This hood covers the load end of a three-pole fuse switch, the end nearest the cover's hinge. Distances run down from the switch's middle, depths out from the mounting plate; the hinge axis is 71 mm down and 36 mm deep, and the poles are 34 mm apart. Live clips, 23 mm wide with their springs, stand at 32 to 43.5 mm, tips 44 mm deep. The fuses turn with the cover: their end faces keep 43 mm from the axis, and their 6 mm thick blades swing out to 45 mm as they leave. The hood rests on a 2 mm deck, 10.5 mm deep, with two slots 3.1 x 8.4 mm, 17.3 mm off centre and 10 mm down, and meets two noses 17 mm off centre, 15 to 17.6 mm deep, reaching 80.2 mm, on the base's walls between the poles. Behind each lug the base's end carries a grille 19.9 mm wide, up to 22.6 mm deep, with gaps of 1.5 mm at most. Lugs 20 mm wide leave below, 23 mm deep, and stay connected during fitting. Fingers must not reach the clips; 50,000 a year.

The fuse's turn about a close hinge shapes this hood. A shroud over each clip starts 29 mm from the middle and ends 52.7 mm deep. With a square front edge it would reach 44.8 mm from the hinge axis and strike the fuse's end face, which passes at 43 mm. Rounded to 10 mm, it reaches 42.4 mm and clears. The blade slots, 6.4 mm wide at the sill, run out to 48 mm, past the blades' 45 mm swing.

It is flame-retardant, glass-filled PA6, injection moulded in one piece. A slide on the fuse side forms two 2 mm wide vents in each shroud; a second, on the cable side, forms the end wall's latch windows and knock-out slots.

Barriers between the poles carry tongues that snap under the deck, and the end wall snaps over the noses, so it comes off without screws. Three cable notches, 22.4 mm wide, open to the rear. Slotted knock-outs close them from 23 to 40 mm deep, and the base's grilles fill them behind that. With the knock-outs broken out, the hood fits over connected lugs.

CAD program (FreeCAD, mm):

```python
"""Lower hood."""

import math

import FreeCAD as App
import Part
from FreeCAD import Vector

RIM = 46
WALL, THIN, DRAFT, PLAY = 2, 1.4, 0.5, 0.2
PITCH, MIDDLE = 34, 81
POLES = (-PITCH, 0, PITCH)
DECK, SEAT = 10.5, 17  # the hood stands on the deck, the live clips on the seats
NOSE_Z = 15  # the end wall snaps over noses on the base's pole walls
COPPER_T = 2
PAD_T = 4
PAD_Z = SEAT + COPPER_T
HOOD_HALF, HOOD_TOP, HOOD_WALL, FLOOR_T = 47.3, 45, 1.6, 1.5
FLOOR_HALF, FLANK_T = 50.3, 1.1
SHROUD_VENT_PITCH, SHROUD_VENT_Z = 17.5, (15.5, 40.5)
CAP_HALF, CAP_Y, CAP_BLEND = HOOD_HALF - PITCH, 29, 0.7
BLADE_SLOT, SLOT_SILL = 6.4, 22
MOUTH_Z = 44
MOUTH_ANGLE = 4.5
SHROUD = [(CAP_Y, DECK), (29.4, 52.7, 10), (50, 52.7), (50.4, DECK)]
SHROUD_ROOM = [(30.2, DECK), (30.6, 51.2, 8.8), (48.4, 51.2), (48.8, DECK)]
LOWER_BOX = 44.5
BARRIER_X, BARRIER_ROOT = 17.7, 1.92
LOWER_BARRIER = [(1, DECK), (1.6, 60.5, 5), (49.8, 60.5, 7), (50.3, DECK)]
TONGUE_Y, TONGUE_W, TONGUE_ROOT, SLIT_W, BARB = 10, 8, 30, 3, 0.92
SHROUD_SLOT_Y = 48
FLARE_W, FLARE = 12, [(27, SLOT_SILL - 2), (27, 54), (49.2, 54), (49.1, 52.1), (29.6, 52.1, 9.7), (29.3, SLOT_SILL - 2)]
KNOCKOUT_W, KNOCKOUT_Z, VENT_PITCH, VENT_W = 22.4, (PAD_Z + PAD_T, 40), 3, 1.2
BLADE_Z = 28
LIP_T = 1.8
SHELF = BLADE_Z + 35 - LIP_T


def outline(corners, place):
    """A polygon's face; a third number rounds its corner."""
    points = [Vector(c[0], c[1], 0) for c in corners]
    ends, arcs = [], []
    for i, corner in enumerate(corners):
        point = points[i]
        if len(corner) == 3:
            radius = corner[2]
            back = (points[i - 1] - point).normalize()
            ahead = (points[(i + 1) % len(points)] - point).normalize()
            half = back.getAngle(ahead) / 2
            start = point + back * (radius / math.tan(half))
            end = point + ahead * (radius / math.tan(half))
            middle = point + (back + ahead).normalize() * (radius / math.sin(half) - radius)
            ends.append((start, end))
            arcs.append(Part.Arc(start, middle, end).toShape())
        else:
            ends.append((point, point))
            arcs.append(None)
    edges = []
    for i, arc in enumerate(arcs):
        edges.append(Part.LineSegment(ends[i - 1][1], ends[i][0]).toShape())
        if arc:
            edges.append(arc)
    face = Part.Face(Part.Wire(edges))
    face.Placement = place
    return face


def span(u0, u1, v0, v1):
    return [(u0, v0), (u1, v0), (u1, v1), (u0, v1)]


def side(x):
    """Profiles in y and z."""
    return App.Placement(Vector(x, 0, 0), App.Rotation(Vector(1, 1, 1), 120))


def front(y):
    """Profiles in x and z."""
    return App.Placement(Vector(0, y, 0), App.Rotation(Vector(1, 0, 0), 90))


def level(z):
    return App.Placement(Vector(0, 0, z), App.Rotation())


def wall(profile, x0, x1, z, left=DRAFT, right=DRAFT):
    """A profile from x0 to x1 at height z, whose flanks lean in toward +z by their draft."""
    bar = outline(profile, side(x0 - 10)).extrude(Vector(x1 - x0 + 20, 0, 0))
    low = min(c[1] for c in profile) - 1
    high = max(c[1] for c in profile) + 1
    lean_left, lean_right = math.tan(math.radians(left)), math.tan(math.radians(right))
    flanks = outline([
        (x0 + (low - z) * lean_left, low),
        (x1 - (low - z) * lean_right, low),
        (x1 - (high - z) * lean_right, high),
        (x0 + (high - z) * lean_left, high),
    ], front(-10)).extrude(Vector(0, 120, 0))
    return bar.common(flanks).Solids[0]


def block(x0, x1, y0, y1, z0, z1, draft=DRAFT):
    """A rib or pocket that narrows from z0 to z1."""
    less, lean = abs(z1 - z0) * math.tan(math.radians(draft)), draft if z1 > z0 else -draft
    return wall([(y0, z0), (y1, z0), (y1 - less, z1), (y0 + less, z1)], x0, x1, z0, lean, lean)


def end_vents(end):
    """Notches in a hood's end wall that pass over the cables, each with a slotted knock-out on two webs, and two latch windows."""
    low, high = KNOCKOUT_Z
    place = front(end + 0.5)
    half = KNOCKOUT_W / 2
    inner = half - 1
    panel = [
        outline([(-half, low + 2), (-half, high, 9), (half, high, 9), (half, low + 2),
                 (inner, low + 2), (inner, high - 1, 8), (-inner, high - 1, 8), (-inner, low + 2)], place),
        outline(span(-half, half, 0, low), place),
    ]
    r = (VENT_W + PLAY) / 2
    middle = (low + high) / 2 - 0.5
    z0, z1 = middle - 5 + r, middle + 5 - r
    for i in range(4):
        x = (i - 1.5) * VENT_PITCH
        slot = Part.Face(Part.Wire([
            Part.LineSegment(Vector(x + r, z0, 0), Vector(x + r, z1, 0)).toShape(),
            Part.Arc(Vector(x + r, z1, 0), Vector(x, z1 + r, 0), Vector(x - r, z1, 0)).toShape(),
            Part.LineSegment(Vector(x - r, z1, 0), Vector(x - r, z0, 0)).toShape(),
            Part.Arc(Vector(x - r, z0, 0), Vector(x, z0 - r, 0), Vector(x + r, z0, 0)).toShape(),
        ]))
        slot.Placement = place
        panel.append(slot)
    notch = [face.extrude(Vector(0, -HOOD_WALL - 1, 0)) for face in panel]
    vents = [solid.translated(Vector(x, 0, 0)) for x in POLES for solid in notch]
    for x in (-PITCH / 2, PITCH / 2):
        vents.append(Part.makeBox(3, 2.2, 2.6, Vector(x - 1.5, end - 1 - 1.1, NOSE_Z + 1.2 - 1.3)))
    return Part.makeCompound(vents)


def hood_room(end, box, room, outer_from):
    """The inside of a hood's right half: terminal box and contact chambers."""
    inside = block(-1, HOOD_HALF - FLANK_T, box + THIN, end - HOOD_WALL, DECK, HOOD_TOP - HOOD_WALL)
    for x0, x1 in ((-CAP_HALF, CAP_HALF), (outer_from, PITCH + CAP_HALF)):
        inside = inside.fuse(wall(room, x0 + FLANK_T, x1 - FLANK_T, DECK))
    # A rib laps the base's pole wall and lengthens the creepage between the poles
    rib = block(PITCH / 2 - 3, PITCH / 2 - 1.5, box, box + THIN + 4.5, HOOD_TOP - HOOD_WALL, DECK)
    return inside.removeSplitter().cut(rib)


def tongue_slits():
    """Two slits that free a snap tongue in a barrier."""
    slits = []
    for way in (-1, 1):
        y = TONGUE_Y + way * TONGUE_W / 2
        slits.append(wall([(y, DECK), (y + way, TONGUE_ROOT), (y + way * (SLIT_W - 1), TONGUE_ROOT), (y + way * SLIT_W, DECK)], BARRIER_X - 2.2, BARRIER_X + 2.2, DECK, 3, 3))
    return Part.makeCompound(slits)


def hood(end, box, room, outer_from, cap, barrier):
    """The hood before its blade slots and shroud vents are cut: terminal box, three contact caps, floor, barriers with snap tongues, and vented end wall."""
    shell = wall([(box, DECK), (box + 0.3, HOOD_TOP), (end - 0.4, HOOD_TOP, 2), (end, 0.5), (end - HOOD_WALL + 0.1, 0.5), (end - HOOD_WALL, DECK)], 0, HOOD_HALF, DECK, left=0)
    floor = outline([(0, PLAY), (FLOOR_HALF, PLAY), (FLOOR_HALF, CAP_Y + 2), (PITCH, CAP_Y + 2), (PITCH, box + 1), (0, box + 1)], level(DECK))
    shell = shell.fuse(floor.extrude(Vector(0, 0, FLOOR_T))).removeSplitter()
    for x0, x1 in ((-CAP_HALF, CAP_HALF), (outer_from, PITCH + CAP_HALF)):
        blended = wall(cap, x0, x1, DECK)
        flanks = sorted(blended.Faces, key=lambda face: face.CenterOfMass.x)
        free = [flanks[-1]] if 0 < x0 < BARRIER_X else [flanks[0], flanks[-1]]
        edges = [edge for flank in free for edge in flank.Edges if edge.CenterOfMass.z > DECK + 0.1]
        shell = shell.fuse(blended.makeFillet(CAP_BLEND, edges)).removeSplitter()

    gap = TONGUE_W + 2 * SLIT_W
    shell = shell.cut(Part.makeBox(6, gap, FLOOR_T, Vector(BARRIER_X - 3, TONGUE_Y - gap / 2, DECK)))
    for y in (TONGUE_Y - gap / 2, TONGUE_Y + TONGUE_W / 2):
        shell = shell.cut(Part.makeBox(12, SLIT_W, FLOOR_T, Vector(BARRIER_X, y, DECK)))

    x0, x1, under = BARRIER_X - BARRIER_ROOT / 2, BARRIER_X + BARRIER_ROOT / 2, DECK - WALL - 0.1
    shell = shell.fuse(wall(barrier, x0, x1, DECK)).removeSplitter()
    shell = shell.cut(tongue_slits())
    shell = shell.cut(hood_room(end, box, room, outer_from))
    # The tongue's barb catches under the deck
    barb = outline([(x0, DECK), (x1, DECK), (x1, under), (x1 + BARB, under), (x1 + BARB, under - 0.4), (x1 - 0.4, under - 2.8), (x0 + 0.3, under - 2.8), (x0, under)], front(TONGUE_Y + TONGUE_W / 2))
    shell = shell.fuse(barb.extrude(Vector(0, -TONGUE_W, 0))).removeSplitter()

    right = shell.common(Part.makeBox(100, 120, 100, Vector(0, -10, -10)))
    shell = right.fuse(right.mirror(Vector(0, 0, 0), Vector(1, 0, 0))).removeSplitter()
    return shell.cut(end_vents(end))


LOWER_HOOD = (MIDDLE, LOWER_BOX, SHROUD_ROOM, BARRIER_X - 0.8)


def blade_slot(y0, y1):
    """The slot through which a blade enters a cap; it ends at y0 on the sill and at y1 in front."""
    profile = [(CAP_Y - 2, SLOT_SILL), (y0, SLOT_SILL), (y1, SHELF), (CAP_Y - 2, SHELF)]
    half = BLADE_SLOT / 2
    slot = wall(profile, -half, half, SLOT_SILL, -DRAFT, -DRAFT)
    mouth = wall(profile, -half - PLAY, half + PLAY, MOUTH_Z, -MOUTH_ANGLE, -MOUTH_ANGLE)
    return slot.fuse(mouth).removeSplitter()


def shroud_vents():
    low, high = SHROUD_VENT_Z
    vents = []
    for pole in POLES:
        for x in (pole - SHROUD_VENT_PITCH / 2, pole + SHROUD_VENT_PITCH / 2):
            vents.append(Part.makeBox(2, 3.4, high - low, Vector(x - 1, CAP_Y - 1.7, low)))
    return Part.makeCompound(vents)


lower = hood(*LOWER_HOOD, SHROUD, LOWER_BARRIER)
slot = blade_slot(SHROUD_SLOT_Y - 1, SHROUD_SLOT_Y)
flare = wall(FLARE, -FLARE_W / 2, FLARE_W / 2, RIM, -1, -1)
for x in POLES:
    lower = lower.cut(slot.translated(Vector(x, 0, 0)))
    lower = lower.cut(flare.translated(Vector(x, 0, 0)))
lower = lower.cut(shroud_vents())

result = lower.removeSplitter()
Part.show(result)
```
